A floodlight of about 120 g hangs under a drone's arm on two saddles. This one sits against a round plastic stub, 25 mm across. Its axis is zero, y is sideways, and the lamp is removed by hand.

- Lamp: the top of its heat sink's base is 37 mm below the axis and 36 mm wide. Fins rise to 25 mm below the axis and leave a bare strip 5.2 mm wide at the end. Screws of 2.2 mm come up through the strip at y = ±13 and reach 5.3 mm above it.
- Guard plates lie against y = ±18, each with a 2.2 mm screw 28 mm below the axis.
- Rubber strap: 14 mm wide, 2 mm thick, passing over the stub. Angles count from +y upward. It leaves the stub at 165°, where two 2.2 mm screws, 8 mm apart, hold it 17 mm further on. On the other side it leaves at 30°, and a 6 × 4 mm window lies 16 mm further on.

A hard landing gives 3 g. The sink may reach 80 °C. 400 a year.

The saddle's share of the lamp is about 2 N at 3 g, so the strap's grip matters more than strength. The shape has flanks at two angles, a hook and screw holes from four sides. Sintered nylon gives all of it in one piece, takes tapping screws, and stands 80 °C at this load.

The cradle is 15 mm long, with a seat of 12.5 mm radius. Its underside is 23 mm below the axis and so clears the fins by 2 mm. Only a post 4.8 mm thick goes down to the sink, inside the 5.2 mm strip. The post has a window of 14 × 8 mm. Pilot holes of 1.7 mm take the lamp's and the guards' screws.

The flanks follow the strap where it leaves the stub. One has two pilot holes for its fixed end. The other has a hook, 5.8 × 4 mm, with a broader round-cornered head that keeps the strap's window from slipping off. A curved tab, 8 mm wide, reaches out on the fixed side. It dips below the cradle's underside and clears the fins by only 0.7 mm.

CAD program (CadQuery, mm):

```python
"""Stub saddle."""

import math
import cadquery as cq

PILOT = 1.7  # for tapping screws 2.2
STUB_D = 25
LAMP_W = 36
SINK_Z = -39.5
SINK_BASE = 2.5
LAMP_SCREW = (37, 13)
GUARD_SCREW_Z = -27
SADDLE_L = 15
SADDLE_POST = 4.8
SADDLE_TOP = -5
SADDLE_BOTTOM = -23
SADDLE_TAB_T, SADDLE_TAB_W, SADDLE_TAB_REACH = 3.2, 8, 36
STRAP_T = 2
STRAP_ANGLES = (30, 165)
STRAP_WINDOW = (6, 4)
STRAP_HOOK = 16
STRAP_SCREW = (4, 17)
SIDES = (-1, 1)


def sin(a):
    return math.sin(math.radians(a))


def cos(a):
    return math.cos(math.radians(a))


def on_strap(r, angle, along=0, across=0, out=0):
    """A place under a strap that leaves a tube of radius r at that angle; z points outward."""
    place = cq.Location((0, 0, 0), (1, 0, 0), angle - 90) * cq.Location((across, along, r + out))
    return cq.Workplane(cq.Plane(place))


def thumb_tab():
    points = [
        cq.Vector(-13, SADDLE_BOTTOM + 1.2, 0),
        cq.Vector(-25, SADDLE_BOTTOM + 0.4, 0),
        cq.Vector(-SADDLE_TAB_REACH - 1, SADDLE_BOTTOM + 4.5, 0),
    ]
    center = cq.Edge.makeThreePointArc(*points).arcCenter()
    half = SADDLE_TAB_T / 2
    inner = [(p - (p - center).normalized() * half).toTuple()[:2] for p in points]
    outer = [(p + (p - center).normalized() * half).toTuple()[:2] for p in points]
    outline = cq.Workplane("XY").slot2D(2 * SADDLE_TAB_REACH, SADDLE_TAB_W, 90).extrude(2 * SADDLE_BOTTOM)
    return (
        cq.Workplane("YZ")
        .moveTo(*inner[0])
        .threePointArc(inner[1], inner[2])
        .lineTo(*outer[2])
        .threePointArc(outer[1], outer[0])
        .close()
        .extrude(SADDLE_TAB_W, both=True)
        .intersect(outline)
    )


r = STUB_D / 2

hooked, fixed = STRAP_ANGLES
side = lambda angle, z: (r - z * sin(angle)) / cos(angle)
wide, foot = r + 12, SINK_Z + SINK_BASE

saddle = (
    cq.Workplane("YZ")
    .polyline([
        (side(fixed, SADDLE_TOP), SADDLE_TOP),
        (side(fixed, SADDLE_BOTTOM), SADDLE_BOTTOM),
        (LAMP_W / 2, SADDLE_BOTTOM),
        (wide, (r - wide * cos(hooked)) / sin(hooked)),
        (side(hooked, SADDLE_TOP), SADDLE_TOP),
    ])
    .close()
    .extrude(SADDLE_L / 2, both=True)
    .cut(cq.Workplane("YZ").circle(r).extrude(SADDLE_L, both=True))
)
saddle = saddle.union(
    cq.Workplane("XY", origin=(0, 0, foot))
    .box(SADDLE_POST, LAMP_W, SADDLE_BOTTOM - foot + 0.5, centered=(True, True, False))
)
saddle = saddle.cut(
    cq.Workplane("XY", origin=(0, 0, (foot + SADDLE_BOTTOM) / 2)).box(SADDLE_POST, 14, 8)
)
saddle = saddle.union(thumb_tab())
saddle = saddle.union(
    on_strap(r, hooked, STRAP_HOOK).box(STRAP_WINDOW[0] - 0.2, STRAP_WINDOW[1], 2 * STRAP_T + 0.2)
)
# the hook's round head
head = (
    cq.Sketch()
    .rect(STRAP_WINDOW[0] + 1.5, STRAP_WINDOW[1] + 2.6)
    .vertices()
    .fillet(2.6)
)
saddle = saddle.union(
    on_strap(r, hooked, STRAP_HOOK + 0.8, out=STRAP_T + 0.1).placeSketch(head).extrude(1.6)
)
for s in SIDES:
    saddle = saddle.cut(
        on_strap(r, fixed, -STRAP_SCREW[1], s * STRAP_SCREW[0]).circle(PILOT / 2).extrude(-5.5)
    )
    saddle = saddle.cut(
        cq.Workplane("XY", origin=(0, s * LAMP_SCREW[1], foot)).circle(PILOT / 2).extrude(6.5)
    )
    saddle = saddle.cut(
        cq.Workplane("XZ", origin=(0, s * LAMP_W / 2, GUARD_SCREW_Z - 1))
        .circle(PILOT / 2)
        .extrude(s * 6.5)
    )

result = saddle
```
